This is the long hollow limb between a robot's roll reducer and its wrist. It turns about its own axis, up to 360° each way.

Datum: the reducer's output face, on the axis. The output is a 156 mm spigot, 3 mm long, with twelve M8 screws coming from behind on a 108 mm circle. The wrist's adapter seats at 475 mm, with a 118 mm spigot 8 mm long and twelve M6 screws on a 142 mm circle. Straight below the axis lie one of the M8 screws and the middle of the gap between two M6 screws. A 35 mm shaft spins down the middle.

A tool lead runs along the left side, seen from the reducer, on M6 clips at 130 and 310 mm, 68 mm off the axis. A 6 mm gauge pin for zeroing enters from below at 35 mm, 88 mm off the axis.

Allow 2,000 N m of bending at the rear, 4,000 in a stop, and 650 N m of torsion. Every kilogram here loads the shoulder. Dusty surroundings; 40 a year.

Bending and torsion with little weight call for a thin round tube. It is A356, sand-cast lying round a core, heat-treated to T6, and machined from both ends.

The bare tube is 128 mm outside and 112 inside. Its section modulus is about 85,000 mm³, so 2,000 N m gives 24 MPa, and the 4,000 N m of a stop 47; sand-cast A356-T6 yields at about 165. The 8 mm wall is there for stiffness and casting.

At the rear the tube ends in a 168 mm flange whose core narrows to 88 mm. That leaves metal for the M8 threads on the 108 mm circle and still clears the shaft. The front swells to 156 mm round the adapter's screws.

Two small bosses carry the clips, and a solid pad beneath the rear end takes the gauge hole. Three further pads stand on the bare tube. The core hollows them to 8 mm walls, so that they freeze with the tube.

The part in FreeCAD (millimetres):

```python
"""Forearm. x runs along its axis toward the wrist, with the reducer's output face at x = 430; y points to the lead's side, and z up."""

import math
import FreeCAD as App
import Part
from FreeCAD import Vector

FRONT, REAR = Vector(1, 0, 0), Vector(-1, 0, 0)
FAR = Vector(0, 1, 0)
UP, DOWN = Vector(0, 0, 1), Vector(0, 0, -1)
LEAD_IN = 0.5
DRAFT = 1.2
SLOPE = math.tan(math.radians(DRAFT))
DRILL_POINT, TWIST_POINT = 140, 118  # of carbide drills, and of the twist drills that follow a jig
PITCH = {6: 1, 8: 1.25}  # ISO 261
GAUGE_PIN = 6  # each axis is zeroed by a pin, or a gauge with two, in a pair of reamed holes on the two sides of its joint

FOREARM = 1100
J4_OUTPUT, J4_FLANGE_TO = 156, 45
J4_OUTPUT_RING = (108, 8, 12)  # circle, thread, count
PILOT = 3
HOUSING_FRONT = 385
J4_FACE = HOUSING_FRONT + J4_FLANGE_TO
ADAPTER_X = -195
FOREARM_END, FOREARM_FLANGE, FOREARM_BORE, FOREARM_THROAT = FOREARM + ADAPTER_X, 14, 112, 88
FOREARM_SKIN = [(0, J4_FACE - PILOT), (168, J4_FACE - PILOT), (168, J4_FACE + FOREARM_FLANGE + 2), (134, J4_FACE + FOREARM_FLANGE + 5), (128, J4_FACE + 24), (128, 770), (132, 790), (146, 812), (146, 826), (156, 834),
                (156, 866), (152, 870), (156, 874), (156, FOREARM_END), (0, FOREARM_END)]  # diameter, x
FOREARM_PADS = [[(495, 50, 2), (735, 50, 2), (728, 74, 4), (502, 74, 4)], [(J4_FACE + 8, -50, 2), (J4_FACE + 8, -88, 4), (484, -88, 8), (490, -50, 2)],
                [(515, -50, 2), (519, -70, 4), (571, -70, 4), (575, -50, 2)], [(685, -50, 2), (689, -69, 4), (741, -69, 4), (745, -50, 2)]]
FOREARM_PAD_WIDTH, FOREARM_WALL = 30, 8
FOREARM_PAD_ROOMS = [[(x + i * FOREARM_WALL, z - math.copysign(FOREARM_WALL, z), r) for (x, z, r), i in zip(sorted(pad), (1, 1, -1, -1))] for pad in (FOREARM_PADS[0], *FOREARM_PADS[2:])]
CLIPS_X = (560, 740)
CLIP_Y = 68
ADAPTER_RING = (142, 6, 12)
ADAPTER_SPIGOT = 118


def revolved(profile, way, at=Vector(0, 0, 0)):
    """Revolves (diameter, height) corners about the line through at along way."""
    side = UP if abs(way.x) > 0.9 else FRONT
    points = [at + side * (d / 2) + way * h for d, h in profile]
    return Part.Face(Part.makePolygon(points + points[:1])).revolve(at, way, 360)


def ring(centre, circle, count, start=0):
    """Spots on a circle about the x axis, counted from y toward z."""
    angles = [math.radians(start + 360 * k / count) for k in range(count)]
    return [centre + Vector(0, math.cos(a), math.sin(a)) * (circle / 2) for a in angles]


def drilled(at, way, d, depth, mouth, full, over=0, point=DRILL_POINT):
    """A hole that is tapped or reamed to mouth as deep as full. way points out of the metal, which may stand by over above the spot."""
    tip = d / 2 / math.tan(math.radians(point / 2))
    profile = [(0, over), (mouth, over), (mouth, -full), (d, -full)]
    if depth > full:
        profile.append((d, -depth))
    profile.append((0, -depth - tip))
    return revolved(profile, way, at)


def tapped(spots, way, thread, depth, through=False):
    pitch = PITCH[thread]
    full = depth + 2 * pitch * through
    return [drilled(at, way, round(thread - pitch + 0.01, 1), full + 2 * pitch, thread, full) for at in spots]


def gauge_hole(at, way, depth=8):
    return drilled(at, way, GAUGE_PIN - 0.2, depth, GAUGE_PIN, depth, over=2, point=TWIST_POINT)


def bore(at, way, d, depth):
    return revolved([(0, 0), (d + 2 * LEAD_IN, 0), (d, -LEAD_IN), (d, -depth), (0, -depth)], way, at)


def rounded(outline, y=0, inset=0):
    """A wire from (x, z, corner radius) corners, drawn at y and moved inward by inset."""
    arcs = []
    for k, (x, z, radius) in enumerate(outline):
        before, after = outline[k - 1], outline[(k + 1) % len(outline)]
        corner = Vector(x, y, z)
        a = (Vector(before[0], y, before[1]) - corner).normalize()
        b = (Vector(after[0], y, after[1]) - corner).normalize()
        half = a.getAngle(b) / 2
        inward = (a + b).normalize()
        centre = corner + inward * (radius / math.sin(half))
        scale = (radius - inset) / radius
        start = centre + (corner + a * (radius / math.tan(half)) - centre) * scale
        end = centre + (corner + b * (radius / math.tan(half)) - centre) * scale
        arcs.append((start, centre - inward * (radius - inset), end))
    edges = []
    for k, (start, middle, end) in enumerate(arcs):
        edges.append(Part.Arc(start, middle, end).toShape())
        edges.append(Part.LineSegment(end, arcs[(k + 1) % len(arcs)][0]).toShape())
    return Part.Wire(edges)


def slab(outline, width, edge):
    """A side outline (x, z, corner radius), drawn to both sides of the parting y = 0 with draft and rounded edges."""
    inset = SLOPE * width / 2
    corners = [(x, z, max(r, edge + inset + 1)) for x, z, r in outline]
    half = Part.makeLoft([rounded(corners), rounded(corners, -width / 2, inset)], True, True)
    half = half.makeFillet(edge, [e for e in half.Edges if e.CenterOfMass.y < -width / 2 + 0.01])
    return half.fuse(half.mirror(Vector(0, 0, 0), FAR))


def blend(body, feature, radius):
    """Adds a feature and fillets the seam between it and what was there."""
    fused = body.fuse(feature)
    seam = []
    for e in fused.Edges:
        middle = Part.Vertex(e.valueAt((e.FirstParameter + e.LastParameter) / 2))
        if all(middle.distToShape(s.Shells[0])[0] < 1e-3 for s in (feature, body)):
            seam.append(e)
    return fused.makeFillet(radius, seam)


def forearm_skin():
    part = revolved(FOREARM_SKIN, FRONT)
    for pad in FOREARM_PADS:
        part = blend(part, slab(pad, FOREARM_PAD_WIDTH, 2), 3)
    for x in CLIPS_X:
        part = blend(part, revolved([(0, 50), (28, 50), (22, CLIP_Y), (0, CLIP_Y)], FAR, Vector(x, 0, 0)), 3)
    return part


def forearm_core():
    part = revolved([(0, J4_FACE - 60), (FOREARM_THROAT, J4_FACE - 60), (FOREARM_THROAT, J4_FACE + 26), (FOREARM_BORE, J4_FACE + 50),
                     (FOREARM_BORE, 800), (134, 836), (134, 872), (FOREARM_BORE, 884), (FOREARM_BORE, FOREARM_END + 60), (0, FOREARM_END + 60)], FRONT)
    for room in FOREARM_PAD_ROOMS:
        part = blend(part, slab(room, FOREARM_PAD_WIDTH - 2 * FOREARM_WALL, 2), 2)
    return part


skin = forearm_skin()
core = forearm_core()

j4_circle, j4_thread, j4_count = J4_OUTPUT_RING
adapter_circle, adapter_thread, adapter_count = ADAPTER_RING
cuts = [
    # J4 pilot
    bore(FRONT * (J4_FACE - PILOT), REAR, J4_OUTPUT, PILOT),
    # front pilot
    bore(FRONT * FOREARM_END, FRONT, ADAPTER_SPIGOT, 10),
    # adapter threads
    *tapped(ring(FRONT * FOREARM_END, adapter_circle, adapter_count, 15), FRONT, adapter_thread, 14),
    # J4 threads
    *tapped(ring(FRONT * J4_FACE, j4_circle, j4_count), REAR, j4_thread, 21),
    # J4 gauge hole
    gauge_hole(Vector(J4_FACE + 35, 0, FOREARM_PADS[1][1][1]), DOWN),
    # clip threads
    *tapped([Vector(x, CLIP_Y, 0) for x in CLIPS_X], FAR, 6, 12, through=True),
]

result = skin.cut(core).cut(cuts).removeSplitter()
Part.show(result)
```
